- Connects a robot's claw to four lifting links that keep it level. The arm should be see-through.
- Datum: the front pivot axis, on the arm's middle plane.
- Pivots on both sides: at the datum, and 15 mm behind and 17 mm above it. Bushes with 4.46 mm spigots sit in them. The rear bushes' collars bear on inside faces 37 mm apart, and their spigots, 2 mm long, must not reach through.
- Outer links run 26 mm from the middle plane, on spacers.
- The claw's flat upright, 32 mm wide, bears on a face 9 mm ahead of the datum. It is flat from 6 mm below the datum to its top edge 22 mm above, and takes two M3 bolts at ±9 mm, 16.5 mm up.
- The claw and its load turn the wrist forward with 28 N mm.
- A servo lead passes down behind that face.
- The lift servo has little torque to spare. 2,000 a year.

Two pairs of pivots must line up across the arm, and the claw needs a flat face between them. A U from one piece of 2.5 mm acrylic gives both. It is laser-cut, then bent hot with a 3 mm inside radius. The pivots are reamed to 4.5 mm in line after bending, so errors of the bend don't reach them.

The U is 42 mm wide outside and opens to the rear, which leaves room for the inner links and the lead. It is 26 mm high, so 2.25 mm of wall remains below the front pivots and above the rear ones. Its lower edge, 4.5 mm under the datum, stays on the flat part of the claw's upright.

The bolts sit high. The claw's weight then presses its plate against the wrist below them, and over that 21 mm lever the bolts see only about 1.3 N. A 22 × 12 mm window between bolts and lower edge saves weight.

The model, in OpenSCAD:

```openscad
// Wrist. A U that opens to the rear; its origin lies on the front links' pivot.

$fn = 96;
eps = 0.01;

SHEET = 2.5;
BEND_R = 3;  // inside radius of the hot bends
M3_HOLE = 3.2;
FORK_W = 42;  // outside the cheeks
CHEEK_X = FORK_W / 2 - SHEET;
STAY_OFFSET = [15, 17];  // short side of the parallelogram
PIVOT_HOLE = 4.5;
WRIST_FRONT = -9;
WRIST_BACK = 20;
WRIST_LOW = -4.5;
WRIST_HIGH = 21.5;
WRIST_BOLTS = [[9, 16.5], [-9, 16.5]];  // x, z; below them the claw's weight presses its plate on the wrist
WRIST_WINDOW = [22, 12];  // lightens wrist and claw plate behind the servo
WRIST_WINDOW_Z = 5.5;
HEAD_WINDOW_CORNER = 3;

module rounded_rectangle(size, r) {
    offset(r = r)
        square([size[0] - 2 * r, size[1] - 2 * r], center = true);
}

// The section of the U: x across, its web's outside on y = 0.
module fork_section(height) {
    intersection() {
        translate([0, height])
            difference() {
                rounded_rectangle([FORK_W, 2 * height], BEND_R + SHEET);
                rounded_rectangle([2 * CHEEK_X, 2 * (height - SHEET)], BEND_R);
            }
        square([2 * FORK_W, 2 * height], center = true);
    }
}

// Bolt holes and window, where wrist and claw plate lie on each other.
module wrist_joint() {
    for (p = WRIST_BOLTS)
        translate(p)
            circle(d = M3_HOLE);
    translate([0, WRIST_WINDOW_Z])
        rounded_rectangle(WRIST_WINDOW, HEAD_WINDOW_CORNER);
}

WRIST_CORNER = 4;

// The cheeks from the side: y across, z up; rounded at the rear, with the pivot holes.
module cheek_profile() {
    difference() {
        offset(r = WRIST_CORNER)
            translate([WRIST_FRONT - eps, WRIST_LOW + WRIST_CORNER])
                square([WRIST_BACK - WRIST_CORNER - WRIST_FRONT + eps,
                        WRIST_HIGH - WRIST_LOW - 2 * WRIST_CORNER]);
        for (p = [[0, 0], STAY_OFFSET])
            translate(p)
                circle(d = PIVOT_HOLE);
    }
}

module wrist() {
    difference() {
        intersection() {
            translate([0, WRIST_FRONT, WRIST_LOW - eps])
                linear_extrude(height = WRIST_HIGH - WRIST_LOW + 2 * eps)
                    fork_section(WRIST_BACK - WRIST_FRONT + eps);
            rotate([90, 0, 90])
                linear_extrude(height = FORK_W + 2 * eps, center = true)
                    cheek_profile();
        }
        rotate([90, 0, 0])
            linear_extrude(height = -WRIST_FRONT + eps)
                wrist_joint();
    }
}

wrist();
```
